A robot's hip is driven by a toothed belt wheel with a spring coupling in its hollow side. This part closes the hollow and carries the wheel's outer bearing. Datum: the wheel's rim face, outward positive.

- Hollow: 60 mm in diameter. The coupling's disc turns in it, its face at −3.5 mm.
- Four coil springs, 11 mm outside and 19 mm long, lie tangentially at 20 mm radius, their axes at −5.5 mm. Each pushes 190 N at full torque; this part and the wheel share the spring ends.
- Bearing 8 × 16 × 5 mm, from −2 to +3 mm, pressed in from outside; 180 N radial.
- Four M3 threads in the rim at 33 mm radius, each at the same angle as the middle of a spring.
- The belt must slide off over the part; the wheel's tooth roots are 72.7 mm across.
- Two a year.

Bearing and wheel must run true to each other, so the bearing seat and the spigot that centres the cover are turned in one chucking, from 7075-T6. The spigot is 59.92 mm across and 3 mm deep. It ends 0.5 mm short of the disc.

The flange is 72.5 mm in diameter, just under the tooth roots, so the belt passes over it with the cover in place. It is 3 mm thick. The 5 mm bearing seat therefore reaches into the spigot and ends at a 1 mm lip.

Four milled pockets, 13.5 × 19 mm, hold the springs' upper sides and take their share of the end load. They are 3.3 mm deep, which clears the coils by 0.3 mm and leaves 2.7 mm of floor. Four three-cornered windows between them save weight.

The part in build123d (millimetres):

```python
"""Wheel cover. Closes the coupling and holds the wheel's second bearing, a 688. The wheel's rim face lies at z = 109, and +z points outward."""

import math
from build123d import *

CLEAR = {2: 2.4, 3: 3.4, 4: 4.5, 6: 6.6}
LEAD_IN = 0.4
RING_PRESS = 0.01
JOINT_BEARING, HIP_BEARING, SMALL_BEARING, PULLEY_BUSH = (35, 47, 7), (17, 26, 5), (8, 16, 5), (6, 8, 6)  # 6807, 6803, 688, wrapped bush
JOINT_SEAT, HIP_SEAT, SMALL_SEAT, PULLEY_SEAT = (round(size[1] - RING_PRESS, 2) for size in (JOINT_BEARING, HIP_BEARING, SMALL_BEARING, PULLEY_BUSH))
TEETH_X = (88.5, 109)
DISC_X = 101.5
DISC_T = 4
DISC_R = 29.5
DISC_GAP = 0.5
COVER_X = 112
WHEEL_SCREW_R = 33
COVER_D = 72.5
COIL_R = 20
COIL_L = 19
POCKET_W = 13.5
POCKET_DEPTH = 5.8
CUT = Mode.SUBTRACT


def polar(r, degrees):
    return r * math.cos(math.radians(degrees)), r * math.sin(math.radians(degrees))


def ring_of(r, count, start=0):
    return [polar(r, start + 360 * k / count) for k in range(count)]


def rounded(corners):
    """The face within corners (u, v) or (u, v, radius)."""
    points, edges, ends = [Vector(*c[:2]) for c in corners], [], []
    for k, (corner, p) in enumerate(zip(corners, points)):
        a, b = (points[k - 1] - p).normalized(), (points[(k + 1) % len(points)] - p).normalized()
        r, half = corner[2] if len(corner) > 2 else 0, math.acos(a.dot(b)) / 2
        ends.append((p + a * r / math.tan(half), p + b * r / math.tan(half)))
        if r:
            edges.append(Edge.make_three_point_arc(ends[-1][0], p + (a + b).normalized() * (r / math.sin(half) - r), ends[-1][1]))
    edges += [Edge.make_line(ends[k - 1][1], ends[k][0]) for k in range(len(ends)) if (ends[k - 1][1] - ends[k][0]).length > 1e-6]
    face = Face(Wire(edges))
    return face if face.normal_at().Z > 0 else -face


def outline(corners, mode=Mode.ADD):
    add(rounded(corners), mode=mode)


def discs(centres, d, mode=Mode.ADD):
    with Locations(*centres):
        Circle(d / 2, mode=mode)


def half_section(profile):
    """The corners (radius, z) of a profile of (diameter, z) or (diameter, z, chamfer)."""
    points, corners = [Vector(c[0] / 2, c[1]) for c in profile], []
    for k, (corner, p) in enumerate(zip(profile, points)):
        near = (points[k - 1], points[(k + 1) % len(points)])
        corners += [p + (q - p).normalized() * corner[2] for q in near] if len(corner) > 2 else [p]
    return [(p.X, p.Y) for p in corners]


def turned(profile):
    revolve(Face(Wire.make_polygon([(r, 0, z) for r, z in half_section(profile)])), Axis.Z)


WHEEL_SCREWS = ring_of(WHEEL_SCREW_R, 4)


def coil_pockets(z):
    with BuildSketch(Plane.XY.offset(z)) as pockets:
        with PolarLocations(COIL_R, 4):
            RectangleRounded(POCKET_W, COIL_L, 1.6)
    return pockets.sketch


COIL_X = DISC_X + DISC_T / 2
CAVITY_D = 2 * (DISC_R + DISC_GAP)
COVER_PROFILE = [(SMALL_BEARING[1] - 1.5, DISC_X + DISC_T + DISC_GAP), (CAVITY_D - 0.08, DISC_X + DISC_T + DISC_GAP, LEAD_IN), (CAVITY_D - 0.08, TEETH_X[1]), (COVER_D, TEETH_X[1]),
                 (COVER_D, COVER_X, LEAD_IN), (SMALL_SEAT, COVER_X, LEAD_IN), (SMALL_SEAT, COVER_X - SMALL_BEARING[2]), (SMALL_BEARING[1] - 1.5, COVER_X - SMALL_BEARING[2])]

with BuildPart() as cover:
    turned(COVER_PROFILE)
    extrude(coil_pockets(COIL_X), amount=POCKET_DEPTH, mode=CUT)  # spring pockets
    with BuildSketch(Plane.XY.offset(COVER_X)):
        with PolarLocations(0, 4, 45):
            outline([(14.5, 0, 2), (26.5, -8.5, 2), (26.5, 8.5, 2)])
        discs(WHEEL_SCREWS, CLEAR[3])
    extrude(amount=DISC_X - COVER_X, mode=CUT)

result = cover.part
```
